A 2.5 mm rope with optical fibre inside pulls up to 1.2 kN and has to end here, on the arm of a flying camera, without bending tighter than 20 mm radius while loaded. The piece sits between two arm plates 19 mm apart, held by two M4 bolts that lie 14 mm apart along the arm and 6.5 mm above its centre line, on which the rope should arrive. The fibre leaves the rope on its last turn, for a coupler on the arm. A stopper knot about 6.5 mm across may take a tenth of the pull at most; the piece works in rain, and 40 are made a year.

Friction on a drum holds a rope without crushing it. Four turns at a friction of 0.1 leave 97 N of the 1200 N for the knot. The groove is 48 mm across, so the rope's centre bends at 25 mm radius, and it is 15 mm wide, so the turns lie side by side.

The ring is turned from 7075 bar, 19 mm wide to fill the gap between the plates. The groove's bottom touches the arm's centre line, which puts the rope 1.25 mm below it. As the turns lie side by side, the rope also arrives 6 mm to one side of the line; the arm swivels freely, and turns about 3° to bring the pull through its pivot. The rope then leans on the groove's rim, and a sharp one would chafe it under full pull, so both rims are rounded by 0.5 mm. That leaves 1.5 mm of straight wall, which still reaches past the rope's middle at 1.25 mm.

A large eye gives fingers room to tie the knot, and leaves a 2.5 mm wall under the groove. The four turns squeeze that section with at most 2.4 kN, or 43 MPa on 55 mm². The eye is flat on one side, which leaves solid metal for the two bolts. There a 3.2 mm hole with a rounded mouth leads the rope's end inside, and the knot cannot follow it. The rope turns sharply at that mouth, but the fibre has left it by then. A chamfer's own edges would still chafe the rope there, so the mouth is rounded by 0.5 mm instead. The hole's inner edge, on which the knot bears, would chafe it too if left sharp, and is also rounded by 0.5 mm. The hole opens to 4.2 mm there, which still stops the 6.5 mm knot.

CAD program (CadQuery, mm):

```python
"""Rope ring. The origin is the ring's centre, midway between the plates; x runs along the arm, whose centre line lies at y = -24. The rope comes in just below that line and takes its turns in the groove; its end passes the hole, and is knotted in the eye."""

import math
import cadquery as cq

CLEAR = {2: 2.4, 2.5: 2.9, 3: 3.4, 4: 4.5, 5: 5.5}
LEAD = 0.5  # chamfer of the outer edges
ROUND = 0.5  # radius of the edges on which the rope or its knot bears
ROPE_RING_D, ROPE_RING_BORE, ROPE_RING_W, ROPE_GROOVE_D, ROPE_GROOVE_W, ROPE_RING_CHORD = 52, 43, 19, 48, 15, 13
ROPE_RING_BOLTS = [(-7, -17.5), (7, -17.5)]
ROPE_OFF = 4.4
ROPE_HOLE = 3.2


def rope_ring_section():
    r, g, w, gw = ROPE_RING_D / 2, ROPE_GROOVE_D / 2, ROPE_RING_W / 2, ROPE_GROOVE_W / 2
    return [(0, -w), (r - LEAD, -w), (r, LEAD - w), (r, -gw), (g, -gw), (g, gw), (r, gw), (r, w - LEAD), (r - LEAD, w), (0, w)]


w = ROPE_RING_W / 2
part = (
    cq.Workplane("XZ")
    .polyline(rope_ring_section())
    .close()
    .revolve(360, (0, 0, 0), (0, 1, 0))
    .edges("%CIRCLE")
    .filter(lambda e: e.radius() > ROPE_GROOVE_D / 2 + 1 and abs(e.Center().z) < w - 1)
    .fillet(ROUND)
)

eye = (
    cq.Sketch()
    .circle(ROPE_RING_BORE / 2)
    .push([(0, -ROPE_RING_CHORD - ROPE_RING_D / 2)])
    .rect(ROPE_RING_D, ROPE_RING_D, mode="s")
    .reset()
    .vertices("<Y")
    .fillet(5.5)
    .reset()
)
part = part.cut(cq.Workplane("XY").placeSketch(eye).extrude(w, both=True))

part = (
    part.copyWorkplane(cq.Workplane("XY", origin=(0, 0, w)))
    .pushPoints(ROPE_RING_BOLTS)
    .hole(CLEAR[4])
    .copyWorkplane(cq.Workplane("XZ", origin=(0, -ROPE_RING_D / 2, ROPE_OFF)))
    .pushPoints([(0, 0)])
    .hole(ROPE_HOLE, ROPE_RING_D / 2)
)

# the mouth in the groove, and the inner edge under the knot
result = (
    part.edges()
    .filter(lambda e: e.geomType() != "LINE" and math.hypot(e.Center().x, e.Center().z - ROPE_OFF) < ROPE_HOLE / 2)
    .fillet(ROUND)
)
```
